An encoder with its own bearings is driven from the tail of a servo motor's shaft. Both shafts end in a flat tang, 2.5 mm thick and 2.7 mm long, and the tips face each other 7.1 mm apart. The motor's tang is 7.5 mm wide, the encoder's 6 mm; both are cut from round shafts, so their flats are 7.1 and 5.4 mm wide. The coupling goes in from behind and turns in a 13 mm hole round the motor's tang. The axes may lie 0.1 mm apart, and the motor's shaft grows lengthwise as it warms. What joins them must turn the encoder with no lost motion in either direction, at up to 4000 rpm; drag and acceleration stay under 30 N mm. It works in grease at about 90 C for years, and the encoder is pushed on blind from behind, while a screwdriver in the rear end of its shaft turns the tang into line. Volume is 20,000 a year.

Offset axes with two tangs suit an Oldham disc: two slots at right angles, each free to slide. A plain slot needs clearance, and clearance is lost motion. So one side of each slot is a stiff jaw, and the other is a spring lip that presses the tang against it.

The lip is 5 mm long and about 1.1 mm thick, with a pad that the tang pushes back by 0.15 mm. I estimate about 11 N, to be tested. On the narrower tang, with its 5.4 mm flats, that holds 11 × 2.7 = 30 N mm before the lip gives, and the lip takes up wear. But that is the bare need with nothing over, and wear and years at 90 C slacken the lip, so as drawn it can come to let the encoder lag at full acceleration. Before the mould is cut, the lip must be made 1.3 mm thick, for about 17 N and 17 × 2.7 = 46 N mm.

The disc is 11 mm across and 11.5 mm long, with a 1.5 mm web in the middle. It reaches 2.2 mm over each tang and stays 0.5 mm off each shoulder, which leaves room for growth. Lead-ins help the blind push.

I mould it in PPSU, which keeps its spring at 90 C better than common nylons. The jaws are cored to even walls, and the mould parts at the web. Behind each pad the slot is 0.2 mm wider, so the steel round the outside must draw off first; the lip is then free to spring back as the slot's core comes out past the pad.

The part in FreeCAD (millimetres):

```python
"""Coupling disc. Each lip holds its tang with about 11 N: no backlash up to 30 N mm, and 3 N slide it in its grease. z = 0 is the middle of the web."""

import math
import FreeCAD as App
import Part
from FreeCAD import Vector

LEAD_IN = 0.4
MOULD_DRAFT = 1
TANG_W, TANG_L = 2.5, 2.7
COUPLING_D = 11
COUPLING_L = 11.5
COUPLING_WEB = 1.5
JAW_WALL = 1.2
LIP_T, LIP_CLEAR, LIP_BITE, PAD_W, PAD_L = 1.1, 0.02, 0.15, 3, 1.2


def tan(degrees):
    return math.tan(math.radians(degrees))


FLIP = App.Rotation(Vector(1, 0, 0), 180)


def prism(points, half_width):
    """A profile of (y, z) points, extruded to half_width on each side of x = 0."""
    corners = [Vector(-half_width, y, z) for y, z in points]
    return Part.Face(Part.makePolygon(corners + corners[:1])).extrude(Vector(2 * half_width, 0, 0))


def core_profile(inset, z):
    """The outline of the jaw's core at height z: a segment of a circle with round corners, drawn in by inset."""
    radius, corner = COUPLING_D / 2 - JAW_WALL, 0.5
    cy = -TANG_W / 2 - JAW_WALL - corner
    cx = math.sqrt((radius - corner) ** 2 - cy ** 2)
    end = math.atan2(cy, cx)
    r = corner - inset

    def on_corner(side, angle):
        return Vector(side * (cx + r * math.cos(angle)), cy + r * math.sin(angle), z)

    top, middle = math.pi / 2, (math.pi / 2 + end) / 2
    return Part.Wire([
        Part.Arc(on_corner(1, top), on_corner(1, middle), on_corner(1, end)).toShape(),
        Part.Arc(on_corner(1, end), Vector(0, inset - radius, z), on_corner(-1, end)).toShape(),
        Part.Arc(on_corner(-1, end), on_corner(-1, middle), on_corner(-1, top)).toShape(),
        Part.LineSegment(on_corner(-1, top), on_corner(1, top)).toShape(),
    ])


def coupling_half():
    """A stiff, cored jaw and a spring lip that stand on z = 0; the lip's pad is drawn into the tang that it presses on the jaw."""
    high, face, lean = (COUPLING_L - COUPLING_WEB) / 2, TANG_W / 2, tan(MOULD_DRAFT / 2)
    root, back = face + LIP_CLEAR, face + LIP_CLEAR + LIP_T
    jaw = prism([(-COUPLING_D, 0), (0.1 - face, 0), (-face, high - TANG_L), (-face, high - LEAD_IN), (-face - LEAD_IN, high), (-COUPLING_D, high)], COUPLING_D)
    lip = prism([(root, 0), (back + high * lean, 0), (back, high), (root + LEAD_IN, high), (root + high * lean, high - LEAD_IN)], COUPLING_D)
    pad = prism([(root + LEAD_IN, high), (face - LIP_BITE, high - PAD_L / 2), (root + high * lean, high - PAD_L), (root + LEAD_IN, high - PAD_L)], PAD_W / 2)
    envelope = Part.makeCone(COUPLING_D / 2, COUPLING_D / 2 - high * tan(MOULD_DRAFT), high)
    core = Part.makeLoft([core_profile(high * tan(MOULD_DRAFT), 0), core_profile(0, high)], True, True)
    return jaw.multiFuse([lip, pad]).removeSplitter().common(envelope).cut(core)


half = coupling_half()
disc = Part.makeCylinder(COUPLING_D / 2, COUPLING_WEB, Vector(0, 0, -COUPLING_WEB / 2))
lower = App.Placement(Vector(0, 0, -COUPLING_WEB / 2), FLIP)
upper = App.Placement(Vector(0, 0, COUPLING_WEB / 2), App.Rotation(Vector(0, 0, 1), 90))
disc = disc.multiFuse([half.transformed(lower.toMatrix()), half.transformed(upper.toMatrix())])

result = disc.removeSplitter()
Part.show(result)
```
